- Covers the drive chain of a small steered wheel unit against hands, loose leads and floor dirt.
- Datum: outer face of the fork cheek (distance out), the axle centre (distance back) and the floor (height). The axle is 75 mm high.
- Chain: sweeps 42 mm round the axle and 27 mm round the motor shaft, which is set between 130.5 and 139.5 mm back to tension it.
- Furthest moving part: a screw head on the axle, 40 mm out.
- Two posts end 45 mm out, with M5 threads: one above the axle at height 130, one 132.5 mm back at height 37.
- The cheek's foot is at height 27. Below height 98 the cheek starts 34 mm ahead of the axle, and is cut out from 34 to 66 mm behind it, to reach the fork's screws from below.
- Four M8 screw heads hold the motor and move with it. They stand 4.4 mm out of the cheek, 36 mm above and below the motor shaft and 36 mm ahead of and behind it.
- Nothing may hang lower than 25 mm above the floor.
- The guard comes off to adjust the chain. 150 a year.

A shallow pan, open toward the cheek, covers the chain from outside and round its edge. Laser-cut and bent S235 of 1.5 mm is light and takes knocks from floor debris without cracking.

The posts set the depth: the sheet's inner face lies 45 mm out, about 5 mm beyond the screw head. Flanges on all four sides turn back to 6 mm from the plane of the cheek's outer face, which clears the motor's screw heads by 1.6 mm. They stiffen the sheet and leave the cheek free.

By itself the guard does not keep hands out: the cheek leaves the pan's open side uncovered for 18 mm behind the front flange and for 32 mm at its cut-out, and a finger reaches the chain through both. The pan has to pass over the chain, so it can't have a wall behind it. The cheek's designer is therefore asked for a flat 1.5 mm steel plate on the cheek's outer face, from 52 mm ahead of the axle to 72 mm behind it and from height 27 to 105, with a 30 mm hole for the axle and its 26 mm spacer. Four M4 x 8 button screws hold it, in threads in the cheek 26 mm ahead of and behind the axle, at heights 36 and 100. It goes on before the sprocket, and stays on when the guard comes off. That leaves 4.5 mm between plate and flanges, and the fork's screws within reach. The wheel unit must not run without this plate.

The outline follows the chain at its worst setting. The pan runs from 52 mm ahead of the axle to 176 mm behind it, which leaves about 8 mm at both ends even with the motor fully back. The lower flange sits at the 25 mm limit and passes 6 mm under the chain. The top, at 142 mm, is there to cover the upper post.

The corners are relieved rather than welded. Two screws hold it, and black powder coating protects it.

The part in CadQuery (millimetres):

```python
"""Chain guard. Stands on two posts in the motor cheek, and needs a plate on the cheek to close its open side.

x = 0 is the middle of the wheel: the cheek's outer face lies at x = -47, and outward is -x. y runs back from the axle, z up from the floor.
"""

import cadquery as cq

BOTTOM = 25
WHEEL_D = 150
AXLE_Z = WHEEL_D / 2
FORK_X = 32
FORK_T = 15
MOTOR_Y = 132.5  # the centre distance of this chain when new
GUARD_T, GUARD_POST, GUARD_IN, GUARD_Y, GUARD_TOP, GUARD_SCREWS = 1.5, 45, -53, (-52, 176), 142, [(0, 55), (MOTOR_Y, -38)]
GUARD_X = -FORK_X - FORK_T - GUARD_POST - GUARD_T
CLEAR = {3: 3.4, 4: 4.5, 5: 5.5, 6: 6.6, 8: 9, 10: 11}


def bent(workplane, low, high, length, along, t):
    """A sheet, t thick, bent to a channel that is open towards the cheek; its bends run along the given axis."""
    return (
        workplane
        .polyline([
            (GUARD_IN, high), (GUARD_X, high), (GUARD_X, low), (GUARD_IN, low),
            (GUARD_IN, low + t), (GUARD_X + t, low + t), (GUARD_X + t, high - t), (GUARD_IN, high - t),
        ])
        .close()
        .extrude(length)
        .edges(along).edges("<<X[1]").fillet(t)
        .edges(along).edges("<X").fillet(2 * t)
    )


(front, back), relief = GUARD_Y, 2 * GUARD_T + 2
guard = bent(
    cq.Workplane("XZ", origin=(0, back - relief, 0)), BOTTOM, GUARD_TOP, back - front - 2 * relief, "|Y", GUARD_T
).union(bent(
    cq.Workplane("XY", origin=(0, 0, BOTTOM + relief)), front, back, GUARD_TOP - BOTTOM - 2 * relief, "|Z", GUARD_T
))
screws = (
    cq.Workplane("YZ", origin=(GUARD_X, 0, AXLE_Z))
    .pushPoints(GUARD_SCREWS)
    .circle(CLEAR[5] / 2)
    .extrude(GUARD_T)
)

result = guard.cut(screws)
```
